This piece hangs under the lower bearing seat of a turret's spindle and holds two fixed units in line with the shaft: the encoder's reading ring and a slip ring. Depths are below the seat's face. The seat offers a 116 mm recess 2.5 mm deep, four M4 threads on a 126 mm circle from 45° and a 4 mm dowel at 0° on it, 6 mm proud. The reading ring is 104 mm across and 8 mm thick; its back must lie at 17 mm, so that it stands 1 mm off the turning ring, which is 98 mm across. It takes three M3 screws on an 88 mm circle, at −5°, 115° and 235°, and its lead leaves at 160°. The slip ring's 44 mm body passes up the middle, and its 64 mm flange sits at 23 mm on four M3 screws on a 55 mm circle from 45°. Other cables keep outside radius 72. The room is dry and loads are under 10 N. Make 40 a year.

The encoder's 1 mm air gap and its centring decide the shape; strength hardly matters. A cup turned from 6061 bar carries the seat's pilot, the encoder's pocket and the slip ring's bore on one axis.

The pilot is 115.96 mm across and 2 mm high, in a recess 2.5 mm deep, so the cup seats on its flat rim. The pocket is 104.04 mm wide, 3 mm deep, with its floor at 17 mm. Above it the bore opens to 110 mm, 6 mm clear of the turning ring all round.

The floor is 6 mm thick. That puts the slip ring's flange at 23 mm and gives both sets of M3 screws a thread right through. The wall is 14 mm, enough for the long M4 screws with their heads sunk 4.5 mm, and the outside stays at 138 mm. A 10 mm side hole at 160° lets the encoder's lead out. Clear anodising is finish enough in a dry room.

The part in build123d (millimetres):

```python
"""Encoder mount, as it hangs: Z points up, and the seat's face lies at z = -97. Angles run anticlockwise seen from above."""

import functools
import math
from dataclasses import dataclass, replace
from build123d import *

FIT = 0.02
SHIM = 1  # belongs to the turret's other encoder; it doesn't shape this piece
BREAK = 0.5  # chamfer of turned edges, and of the cut edges that a hand meets
PITCH = {2.5: 0.45, 3: 0.5, 4: 0.7, 5: 0.8, 6: 1, 8: 1.25, 20: 1.5}
CLEARANCE = {2.5: 2.9, 3: 3.4, 4: 4.5, 5: 5.5, 6: 6.6, 8: 9}
COUNTERBORE = {2.5: 5.5, 3: 6.2, 4: 8, 5: 9.5, 6: 11, 8: 15}
HEAD = {2.5: 4.5, 3: 5.5, 4: 7, 5: 8.5, 6: 10, 8: 13}  # ISO 4762
KEY = {2.5: 2, 3: 2.5, 4: 3, 5: 4, 6: 5, 8: 6}
SUNK_HEAD = 2.24  # ISO 10642, times the thread
LOWER_SEAT_R = 68
LOWER_SEAT_BOTTOM = -97
ENCODER_R = 52
ENCODER_SCREW_R = 44
ENCODER_STATOR_H, ENCODER_ROTOR_H, ENCODER_GAP = 8, 6, 1
STUB_FACE = -99
MOUNT_FLOOR = STUB_FACE - ENCODER_ROTOR_H - ENCODER_GAP - ENCODER_STATOR_H
MOUNT_BOTTOM, MOUNT_BORE_R, MOUNT_PILOT_R = MOUNT_FLOOR - 6, 55, 58
SLIP_R = 22
SLIP_FLANGE_T = 4
LEAD_HOLE = 10
ENCODER_LEAD_AT = 160
ENCODER_SOCKET_AT = 255
EL_SEAT_FACE = 174
CLAMP_FACE = 179
FLIP = Rot(180, 0, 0)
RIGHT = Rot(0, 90, 0)


def polar(radius, degrees):
    return radius * math.cos(math.radians(degrees)), radius * math.sin(math.radians(degrees))


def circle_of(radius, count, start=0, centre=(0, 0)):
    return [(centre[0] + x, centre[1] + y) for x, y in (polar(radius, start + 360 * k / count) for k in range(count))]


def above(z, points):
    """Places on a face at z that looks up."""
    return [Pos(x, y, z) for x, y in points]


def below(z, points):
    """Places on a face at z that looks down."""
    return [Pos(x, y, z) * FLIP for x, y in points]


@dataclass(frozen=True)
class Holes:
    """Like holes. Each place lies on the face, with Z out of the metal."""

    places: list
    d: float
    depth: float
    kind: str = "drill"  # drill, tap, ream or flat
    through: bool = True
    counterbore: tuple = None  # diameter, depth
    countersink: float = 0
    rise: float = 0  # how far the metal may stand above the place

    @property
    def drill_d(self):
        return round({"tap": self.d - PITCH.get(self.d, 0), "ream": self.d - 0.2}.get(self.kind, self.d), 1 if self.d > 3 else 2)

    @property
    def drill_depth(self):
        return self.depth + (0 if self.through else {"tap": 1.6 * PITCH.get(self.d, 0), "ream": 1}.get(self.kind, 0))

    def seen_from(self, *frames):
        return replace(self, places=[frame * place for frame in frames for place in self.places])

    @property
    def to_shoulder(self):
        """The same blind holes, reamed as deep as they are drilled."""
        return replace(self, kind="drill", depth=self.drill_depth)

    @property
    def from_behind(self):
        """The same plain through holes, made from their other end."""
        return replace(self, places=[place * Pos(0, 0, -self.depth) * FLIP for place in self.places])


@dataclass(frozen=True)
class Screws:
    """A set of screws. Each place lies on the joint face, with Z toward the head."""

    name: str
    size: float
    length: float
    places: list
    grip: float  # from the joint face to the underside of the head; to the top of a countersunk one
    sunk: float = 0
    wall: float = 0  # thickness of the tapped piece, where it is tapped through
    standard: str = "ISO4762"
    rise: float = 0
    gap: float = 0

    @property
    def clear(self):
        top = self.grip + self.sunk
        return Holes([place * Pos(0, 0, top) for place in self.places], CLEARANCE[self.size], top, rise=self.rise,
                     counterbore=(COUNTERBORE[self.size], self.sunk) if self.sunk and self.standard == "ISO4762" else None,
                     countersink=round(SUNK_HEAD * self.size + 2 * self.sunk, 1) if self.standard == "ISO10642" else 0)

    @property
    def tapped(self):
        depth = math.ceil(2 * (self.length - self.grip - self.gap + 1.6 * PITCH[self.size])) / 2
        return Holes([place * Pos(0, 0, -self.gap) for place in self.places], self.size, self.wall or depth, "tap", bool(self.wall))

    def fitted(self, *frames):
        screw = (make_countersunk_screw if self.standard == "ISO10642" else make_cap_screw)(self.size, self.length)
        return [frame * place * Pos(0, 0, self.grip) * screw for frame in frames for place in self.places]


@dataclass(frozen=True)
class Dowels:
    """ISO 2338 pins, set with retaining compound in a blind hole under each place, and sliding in the piece above it."""

    name: str
    d: float
    length: float
    places: list
    proud: float

    @property
    def tight(self):
        return Holes(self.places, self.d, self.length - self.proud, "ream", False)

    @property
    def loose(self):
        return Holes([place * FLIP for place in self.places], self.d + 0.1, self.proud + 1, "ream", False)

    def through(self, thickness, play=0.1):
        """The sliding holes, made right through the piece from its far face."""
        return Holes([place * Pos(0, 0, thickness) for place in self.places], self.d + play, thickness, "ream")

    def fitted(self, *frames):
        return [frame * place * Pos(0, 0, self.proud - self.length) * make_dowel(self.d, self.length) for frame in frames for place in self.places]


MOUNT_SCREW_R = 63
MOUNT_SCREWS = Screws("Encoder mount screw", 4, 25, below(LOWER_SEAT_BOTTOM, circle_of(MOUNT_SCREW_R, 4, 45)), LOWER_SEAT_BOTTOM - MOUNT_BOTTOM - 4.5, sunk=4.5)
MOUNT_DOWEL = Dowels("Encoder mount dowel", 4, 12, below(LOWER_SEAT_BOTTOM, [(MOUNT_SCREW_R, 0)]), 6)
SLIP_SCREWS = Screws("Slip ring screw", 3, 10, below(MOUNT_BOTTOM, circle_of(27.5, 4, 45)), SLIP_FLANGE_T, wall=MOUNT_FLOOR - MOUNT_BOTTOM)
STATOR_RING_SCREWS = Screws("Encoder stator screw", 3, 8, above(0, circle_of(ENCODER_SCREW_R, 3, 90)), 4, sunk=ENCODER_STATOR_H - 4, wall=CLAMP_FACE - EL_SEAT_FACE - SHIM)
AZ_STATOR_RING = Pos(0, 0, MOUNT_FLOOR) * Rot(0, 0, ENCODER_LEAD_AT - ENCODER_SOCKET_AT)
ENCODER_MOUNT = [
    (SLIP_R + FIT, MOUNT_BOTTOM), (LOWER_SEAT_R + 1, MOUNT_BOTTOM), (LOWER_SEAT_R + 1, LOWER_SEAT_BOTTOM), (MOUNT_PILOT_R - FIT, LOWER_SEAT_BOTTOM), (MOUNT_PILOT_R - FIT, LOWER_SEAT_BOTTOM + 2),
    (MOUNT_BORE_R, LOWER_SEAT_BOTTOM + 2), (MOUNT_BORE_R, MOUNT_FLOOR + 3), (ENCODER_R + FIT, MOUNT_FLOOR + 3), (ENCODER_R + FIT, MOUNT_FLOOR), (SLIP_R + FIT, MOUNT_FLOOR)]
ENCODER_MOUNT_HOLES = [MOUNT_SCREWS.clear, MOUNT_DOWEL.through(LOWER_SEAT_BOTTOM - MOUNT_BOTTOM), SLIP_SCREWS.tapped,
                       replace(STATOR_RING_SCREWS, wall=MOUNT_FLOOR - MOUNT_BOTTOM).tapped.seen_from(AZ_STATOR_RING).from_behind]
ENCODER_LEAD_HOLE = Holes([Rot(0, 0, ENCODER_LEAD_AT) * Pos(LOWER_SEAT_R + 1, 0, MOUNT_FLOOR + LEAD_HOLE / 2 + 1) * RIGHT], LEAD_HOLE, LOWER_SEAT_R + 2 - ENCODER_R)


def half_section(points, edge=BREAK, root=0):
    """The half section of a round piece on the XZ plane, with its square outer corners chamfered and its inner ones rounded."""
    with BuildSketch() as sketch:
        with BuildLine():
            for start, end in zip(points[-1:] + points, points):
                if len(end) == 3:
                    RadiusArc(start[:2], end[:2], end[2])
                else:
                    Line(start[:2], end)
        make_face()
        sense = sum(a[0] * b[1] - b[0] * a[1] for a, b in zip(points[-1:] + points, points))
        corners = {True: [], False: []}
        for a, b, c in zip(points[-1:] + points, points, points[1:] + points[:1]):
            u, v = Vector(b[0] - a[0], b[1] - a[1]), Vector(c[0] - b[0], c[1] - b[1])
            if b[0] > 0 and abs(u.dot(v)) < 1e-6:
                corners[u.cross(v).Z * sense > 0].append(Vector(b[:2]))
        for outer, feature, size in ((True, chamfer, edge), (False, fillet, root)):
            if size:
                feature([v for v in sketch.vertices() if any((Vector(v) - corner).length < 1e-6 for corner in corners[outer])], size)
    return Plane.XZ * sketch.sketch


def band(inner, outer, low, high):
    return [(inner, low), (outer, low), (outer, high), (inner, high)]


def drill(*sets):
    """Cuts sets of holes into the piece that is being built."""
    for holes in sets:
        r, top, core = holes.d / 2, holes.rise + 0.01, holes.drill_d / 2
        if holes.counterbore:
            mouth = [(holes.counterbore[0] / 2, top), (holes.counterbore[0] / 2, -holes.counterbore[1]), (r, -holes.counterbore[1])]
        elif holes.countersink:
            mouth = [(holes.countersink / 2 + top, top), (r, r - holes.countersink / 2)]
        else:
            mouth = [(r, top)]
        if holes.through or holes.kind == "flat":
            depth = holes.depth + 0.01 * holes.through
            floor = [(r, -depth), (0, -depth)]
        else:
            step = [(r, -holes.depth)] + [(core, -holes.depth)] if core < r else []
            floor = [*step, (core, -holes.drill_depth), (0, -holes.drill_depth - 0.6 * core)]
        tool = Solid.revolve(half_section([(0, top), *mouth, *floor], 0).face(), 360, Axis.Z)
        with Locations(*holes.places):
            add(tool, mode=Mode.SUBTRACT)


def hexagon(across_flats):
    with BuildSketch() as sketch:
        RegularPolygon(across_flats / 2, 6, major_radius=False)
    return sketch.sketch


@functools.cache
def make_cap_screw(d, length):
    with BuildPart() as part:
        revolve(half_section([(0, -length), (0.38 * d, -length), (d / 2, 0.12 * d - length), (d / 2, 0), (HEAD[d] / 2, 0), (HEAD[d] / 2, 0.9 * d), (HEAD[d] / 2 - 0.1 * d, d), (0, d)], 0), Axis.Z)
        extrude(Pos(0, 0, 0.45 * d) * hexagon(KEY[d]), d, mode=Mode.SUBTRACT)
    return part.part


@functools.cache
def make_countersunk_screw(d, length):
    head = SUNK_HEAD * d / 2
    with BuildPart() as part:
        revolve(half_section([(0, -length), (0.4 * d, -length), (d / 2, 0.1 * d - length), (d / 2, d / 2 - head), (head, 0), (0, 0)], 0), Axis.Z)
        extrude(hexagon(0.62 * d), -0.44 * d, mode=Mode.SUBTRACT)
    return part.part


@functools.cache
def make_dowel(d, length):
    with BuildPart() as part:
        revolve(half_section(band(0, d / 2, 0, length)), Axis.Z)
    return part.part


with BuildPart() as part:
    revolve(half_section(ENCODER_MOUNT), Axis.Z)
    drill(*ENCODER_MOUNT_HOLES, ENCODER_LEAD_HOLE)

result = part.part
```
